- Motor-side half of a small greased gearbox that is also a robot wheel's swing arm. 400,000 a year.
- Datum: output axis, u toward the motor, v across, z into the box from the motor's face.
- Motor outside at u = 47.2: can 24.4, boss 6.4 x 1.6, M3 threads at v = ±8.5.
- The other half meets it at z = 7.5. Outline there: radius 15 round u = 0, straight to u = 31.7, tapering to radius 13.4 round u = 47.2.
- 2.2 mm screws at (8, ±16.6) and (47.2, ±19).
- Fixed 2 mm pins: u = 31.7 from z = 0.5; u = 16.2 from z = 3.5.
- Gears of tip radius 12.8: u = 31.7, z 3 to 5.6, hub from z = 2; u = 16.2, from z = 6.2, hub from 5.9.
- The output's 5.9 mm tail turns here, z 1.4 to 5.2, under 20 N.
- A body stop rests on the nose with 3 N.

One material has to be housing and bearing at once. Acetal is stiff, stands grease and lets the output's tail run in a plain bore, so no second bush is needed. The bore is 6.1 mm for the 5.9 mm tail. At 20 N over about 3 mm of length it sees 1.1 MPa.

The part is a moulded tray with 1.5 mm walls and a 1.8 mm floor. Inside the given outline that leaves about 0.6 mm round the gear tips.

The pins sit in blind holes, so grease can't creep out along them. The pin at u = 16.2 stands in a boss that ends 0.2 mm under its gear's hub. At u = 31.7 the hub comes down to z = 2 and leaves no height for a boss, so I thicken the floor outward by 1 mm instead. That bump still clears the motor's can.

The motor centres in a 6.6 mm hole. Four full-height posts carry the case screws; the rear two stand on lugs beside the motor.

The model, in FreeCAD:

```python
"""Arm cover."""

import math
import FreeCAD as App
import Part
from FreeCAD import Vector

THIN = 1.8
RIB = 1.5
DRAFT = 1.0
SMALL_CLEAR = 2.5
CLEAR = 3.3
SIDES = (-1, 1)  # toward -v, toward +v
PINION_TEETH = 12
WHEEL_TEETH = 50
OUTPUT_TEETH = 42
FINE = 0.5
COARSE = 0.6
SECOND_U = COARSE * (PINION_TEETH + OUTPUT_TEETH) / 2
FIRST_U = SECOND_U + FINE * (PINION_TEETH + WHEEL_TEETH) / 2
MOTOR_U = FIRST_U + FINE * (PINION_TEETH + WHEEL_TEETH) / 2
CASE_R = 15
CASE_TAIL_R = 13.4
CASE_SEAM = 7.5
PIN_SEAT = 2.05
FIRST_PIN_Z = 0.5
SECOND_PIN_Z = 3.5
TAIL_D = 5.9
MOTOR_HOLES = 8.5
EAR_R = 19
EAR_D = 5.4
CASE_SCREWS = [(u, s * v) for u, v in ((8, 16.6), (MOTOR_U, EAR_R)) for s in SIDES]


def polar(r, angle):
    return r * math.cos(math.radians(angle)), r * math.sin(math.radians(angle))


def line(a, b):
    return Part.LineSegment(a, b).toShape()


def arc(a, b, c):
    return Part.Arc(a, b, c).toShape()


def prism(plan, z0, z1):
    """A solid from z0 to z1 that narrows toward z1 by the draft; plan(inset) gives its outline, full size at z0."""
    inset = abs(z1 - z0) * math.tan(math.radians(DRAFT))
    start = plan(0).translated(Vector(0, 0, z0))
    end = plan(inset).translated(Vector(0, 0, z1))
    return Part.makeLoft([start, end], True, True)


def cones(places, d, z0, z1, draft=DRAFT):
    """Round prisms from z0 to z1 that narrow toward z1 by the draft."""
    height = abs(z1 - z0)
    way = Vector(0, 0, math.copysign(1, z1 - z0))
    if not draft:
        return [Part.makeCylinder(d / 2, height, Vector(x, y, z0), way) for x, y in places]
    end_r = d / 2 - height * math.tan(math.radians(draft))
    return [Part.makeCone(d / 2, end_r, height, Vector(x, y, z0), way) for x, y in places]


def core(at, d, mouth, floor):
    """A straight cored hole for a pin or bush, with a lead-in at the mouth."""
    lead = 0.4
    return [
        Part.makeCylinder(d / 2, mouth - lead - floor, Vector(at[0], at[1], floor)),
        Part.makeCone(d / 2, d / 2 + 0.3, lead, Vector(at[0], at[1], mouth - lead)),
    ]


def case_plan(inset=0):
    r, tail = CASE_R - inset, CASE_TAIL_R - inset
    lean = math.degrees(math.acos((CASE_R - CASE_TAIL_R) / (MOTOR_U - FIRST_U)))

    def at(u, radius, angle):
        x, y = polar(radius, angle)
        return Vector(u + x, y, 0)

    return Part.Wire([
        arc(Vector(0, r, 0), Vector(-r, 0, 0), Vector(0, -r, 0)),
        line(Vector(0, -r, 0), Vector(FIRST_U, -r, 0)),
        arc(Vector(FIRST_U, -r, 0), at(FIRST_U, r, -(90 + lean) / 2), at(FIRST_U, r, -lean)),
        line(at(FIRST_U, r, -lean), at(MOTOR_U, tail, -lean)),
        arc(at(MOTOR_U, tail, -lean), at(MOTOR_U, tail, 0), at(MOTOR_U, tail, lean)),
        line(at(MOTOR_U, tail, lean), at(FIRST_U, r, lean)),
        arc(at(FIRST_U, r, lean), at(FIRST_U, r, (90 + lean) / 2), Vector(FIRST_U, r, 0)),
        line(Vector(FIRST_U, r, 0), Vector(0, r, 0)),
    ])


def lug(at, d, inset=0):
    """A round-ended tab that starts 8 out from the case's middle line and runs square to it to a screw."""
    r = d / 2 - inset
    root = 8 + inset
    length = abs(at[1])
    wire = Part.Wire([
        line(Vector(root, -r, 0), Vector(length, -r, 0)),
        arc(Vector(length, -r, 0), Vector(length + r, 0, 0), Vector(length, r, 0)),
        line(Vector(length, r, 0), Vector(root, r, 0)),
        line(Vector(root, r, 0), Vector(root, -r, 0)),
    ])
    turn = App.Rotation(Vector(0, 0, 1), math.copysign(90, at[1]))
    wire.Placement = App.Placement(Vector(at[0], 0, 0), turn)
    return wire


def case_half(posts, lugs, lug_d, lug_t=THIN):
    """One tray of a gearbox, from the seam to its outer face at z = 0, with posts for the screws that close it and lugs at the seam."""
    half = prism(case_plan, CASE_SEAM, 0)
    half = half.makeFillet(1, [e for e in half.Edges if abs(e.CenterOfMass.z) < 0.01])
    tabs = [prism(lambda inset, at=at: lug(at, lug_d, inset), CASE_SEAM, CASE_SEAM - lug_t) for at in lugs]
    half = half.fuse(tabs).removeSplitter()
    half = half.fuse(cones(posts, EAR_D, CASE_SEAM, 0)).removeSplitter()
    return half.cut(prism(lambda inset: case_plan(RIB + inset), CASE_SEAM, THIN))


def gear_cover(posts, lugs, lug_d):
    """The tray that carries the motor."""
    cover = case_half(posts, lugs, lug_d)
    bosses = cones([(0, 0)], 9.2, THIN, 5.2)
    bosses += cones([(SECOND_U, 0)], 4.5, THIN, 5.7)
    bosses += cones([(FIRST_U, 0)], 5, 0, -1)
    cover = cover.fuse(bosses).removeSplitter()

    holes = core((0, 0), TAIL_D + 0.2, 5.2, 1.2)
    holes += core((SECOND_U, 0), PIN_SEAT, 5.7, SECOND_PIN_Z - 0.15)
    holes += core((FIRST_U, 0), PIN_SEAT, THIN, FIRST_PIN_Z - 0.15)
    holes += cones([(MOTOR_U, 0)], 6.6, 0, THIN, 0)
    holes += cones([(MOTOR_U, s * MOTOR_HOLES) for s in SIDES], CLEAR, 0, THIN, 0)
    holes += cones(posts, SMALL_CLEAR, 0, CASE_SEAM, -0.5)
    return cover.cut(holes).removeSplitter()


result = gear_cover(CASE_SCREWS, CASE_SCREWS[2:], EAR_D - 0.4)
Part.show(result)
```
